- Passes a spring's force to three gripping jaws, and lets broken rivet stems of up to 2.8 mm fall through.
- Datum: its foremost point, on the axis, with the jaws closed.
- The jaws' rear ends form a hollow cone 8 mm wide. Its face leans 25° from square to the axis, and the pusher must spread the jaws evenly.
- It slides in the pull rod's 8.5 mm pocket, which begins 7.9 mm behind the datum and ends 33.9 mm behind it. Travel: 4.6 mm rearward.
- The spring is 8 mm outside and 6.6 mm inside. It needs 19.9 mm between its seat and the pocket's floor, and must stay centred.
- Force: 5 to 9 N, with rubbing at every squeeze.
- Grease and metal dust; 20,000 a year.

The forces are tiny, so wear and a clear passage decide this piece. It is turned complete from free-cutting steel 11SMnPb30 and case hardened, because the jaws rub on it.

The nose is a 25° cone that matches the jaws. It starts at 4.2 mm diameter around a 3.5 mm bore, which leaves a 0.35 mm land instead of a knife edge. The bore clears the thickest stem by 0.7 mm.

The body is 8.3 mm in diameter, with 0.2 mm of play in the pocket. It is 14 mm long, which puts the spring's seat in the right place and keeps about 6 mm inside the pocket with the jaws closed. More enters as the jaws open. A spigot 6 mm in diameter and 4 mm long centres the spring from inside.

The part in OpenSCAD (millimetres):

```openscad
// Jaw pusher.

$fn = 96;

JAW_CONE = 25;
PUSHER_D = 8.3;
PUSHER_LENGTH = 14;
PUSHER_BORE = 3.5;
PUSHER_TIP = 4.2;
SPIGOT_D = 6;
SPIGOT = 4;

// Profiles are lists of [x, diameter]
pusher_nose = [
    [0, PUSHER_TIP],
    [(PUSHER_D - PUSHER_TIP) / 2 * tan(JAW_CONE), PUSHER_D]
];

pusher_spigot = [
    [PUSHER_LENGTH - 0.2, PUSHER_D],
    [PUSHER_LENGTH, PUSHER_D - 0.4],
    [PUSHER_LENGTH, SPIGOT_D],
    [PUSHER_LENGTH + SPIGOT - 0.4, SPIGOT_D],
    [PUSHER_LENGTH + SPIGOT, SPIGOT_D - 0.8]
];

profile = concat(
    [[PUSHER_LENGTH + SPIGOT, PUSHER_BORE], [0, PUSHER_BORE]],
    pusher_nose,
    pusher_spigot
);

module jaw_pusher() {
    rotate([0, 90, 0])
        rotate_extrude()
            polygon([for (p = profile) [p[1] / 2, p[0]]]);
}

jaw_pusher();
```
